On each side of a model arm's wrist, a loose steel pin and two nuts are open to the outside. Design the outer cover that keeps them in and supports the edge of the platform above.

From the wrist bolt, x to the rear, y up:
- M4 wrist bolt at (0, 0), whose nut clamps the whole stack.
- Pin, 3 mm, ending just behind your part at (−27, −2.75).
- Square nuts, 4 mm wide, at x −34 and −13.5, between y −0.5 and −1.9.
- Platform, 4 mm thick, from x −39 to −5, underside at y 1.5.
- On one side of the arm, a finger link turns in the same layer as your part, about (−47, −15), with a rounded end of 9.5 mm radius.

There is no load but the platform's edge and handling. No other bolt is available. 10,000 a year, two to an arm.

With a single bolt, the cover could swing round and let the pin out. The platform can prevent that. A strip lies under it, up to y 1.5, so the front can't rise. Behind the platform the part steps up to y 7, with 0.2 mm between that step and the platform's rear edge. If the front tries to drop, the step meets the platform. The bolt's clamping takes up what play remains.

The strip runs from x −38 to the bolt and down to y −7, so it covers the pin and both nuts with plain wood. It has one 4.3 mm hole.

The front end has to pass the finger link. Its lower corner is 12 mm from the link's centre, and with a 1.5 mm rounding about 3 mm is left to the link's end.

It is 4 mm birch plywood, cut by laser. The profile is symmetrical through its thickness, so the same piece serves both sides.

The part in FreeCAD (millimetres):

```python
"""Wrist rail."""

import math

import FreeCAD as App
import Part
from FreeCAD import Vector

THIN = 4
PLAY = 0.2  # between the step and the platform's rear edge
HOLE = {2: 2.9, 2.5: 2.9, 3: 3.3, 4: 4.3, 5: 5.3}  # the beam cuts clean holes down to 0.7 of the thickness
PALM_TOP, PALM_BOTTOM, PALM_R = 1.5, -7, 7.5
PLATFORM_FRONT, PLATFORM_REAR = -39, -5


def outline(*corners):
    """A polygon; a corner with a third number is rounded to that radius."""
    points = [Vector(c[0], c[1], 0) for c in corners]
    bends = []
    for i, corner in enumerate(corners):
        point = points[i]
        if len(corner) == 2:
            bends.append([point])
            continue
        radius = corner[2]
        back = (points[i - 1] - point).normalize()
        ahead = (points[(i + 1) % len(points)] - point).normalize()
        half = back.getAngle(ahead) / 2
        setback = radius / math.tan(half)
        inward = (back + ahead).normalize()
        middle = point + inward * (radius / math.sin(half) - radius)
        bends.append([point + back * setback, middle, point + ahead * setback])

    edges = []
    for i, bend in enumerate(bends):
        if len(bend) == 3:
            edges.append(Part.Arc(*bend).toShape())
        following = bends[(i + 1) % len(bends)]
        edges.append(Part.LineSegment(bend[-1], following[0]).toShape())
    return Part.Face(Part.Wire(edges))


def wrist_side(front):
    """A strip under the platform with a boss round the wrist bolt."""
    back = PLATFORM_REAR + PLAY
    return outline(*front, (PALM_R, PALM_BOTTOM, 6.5), (PALM_R, -PALM_BOTTOM, 6.5), (back, -PALM_BOTTOM), (back, PALM_TOP))


part = wrist_side([(PLATFORM_FRONT + 1, PALM_TOP, 1.5), (PLATFORM_FRONT + 1, PALM_BOTTOM, 1.5)]).extrude(Vector(0, 0, THIN))
part = part.cut(Part.makeCylinder(HOLE[4] / 2, THIN + 2, Vector(0, 0, -1)))

result = part
Part.show(result)
```
